We need a stiffener for the welded chassis of a warehouse vehicle. Three are used in each, 900 a year. It stands upright across an 8 mm steel base plate, between two lengthwise ribs that are 12 mm thick and 45 mm high. Their facing sides are 208 mm apart, 104 each way from the vehicle's middle. It is joined to the plate and to both ribs.

The rearmost one works hardest. On each side a wheel unit pushes up with as much as 4 kN, 133 mm outside the middle of the lengthwise rib, and the bending runs through this piece from side to side. The base plate is laser-cut, so openings in it can go where you want them. The finished chassis is painted and works indoors.

The bending is 4 kN × 133 mm = 530 Nm. A 12 × 45 mm upright section has 12 × 45² / 6 = 4,050 mm³, so it sees 131 MPa even if the base plate gives no help. S355 carries that with a factor of 2.7. At 45 mm the top also runs level with the lengthwise ribs.

Laser-cut plate suits this: the whole piece is one flat outline, and it welds well. The length is 207.8 mm, which leaves 0.1 mm at each end so that it drops between the ribs before welding.

Two tabs, 30 mm wide and 60 mm each side of the middle, enter slots in the base plate. They place the rib without a fixture for each one. They are 7 mm deep in an 8 mm plate, so nothing stands out underneath. The outline is symmetrical and can't be fitted the wrong way round.

CAD program (CadQuery, mm):

```python
"""Cross rib."""

import cadquery as cq

WELD_GAP = 0.1
RIB_T = 12
RIB_X = 110
RIB_H = 45
TAB = 30
TAB_DEPTH = 7
CROSS_TABS = (-60, 60)


def short_rib(half, tabs, tip=RIB_H):
    """A rib standing on y = 0, with tabs that enter the base plate."""
    rib = (
        cq.Workplane("XY")
        .polyline([(-half, 0), (half, 0), (half, tip), (-half, RIB_H)])
        .close()
        .extrude(RIB_T / 2, both=True)
    )
    tab_blocks = (
        cq.Workplane("XY")
        .pushPoints([(x, -TAB_DEPTH / 2) for x in tabs])
        .rect(TAB, TAB_DEPTH)
        .extrude(RIB_T / 2, both=True)
    )
    return rib.union(tab_blocks)


result = short_rib(RIB_X - RIB_T / 2 - WELD_GAP, CROSS_TABS)
```
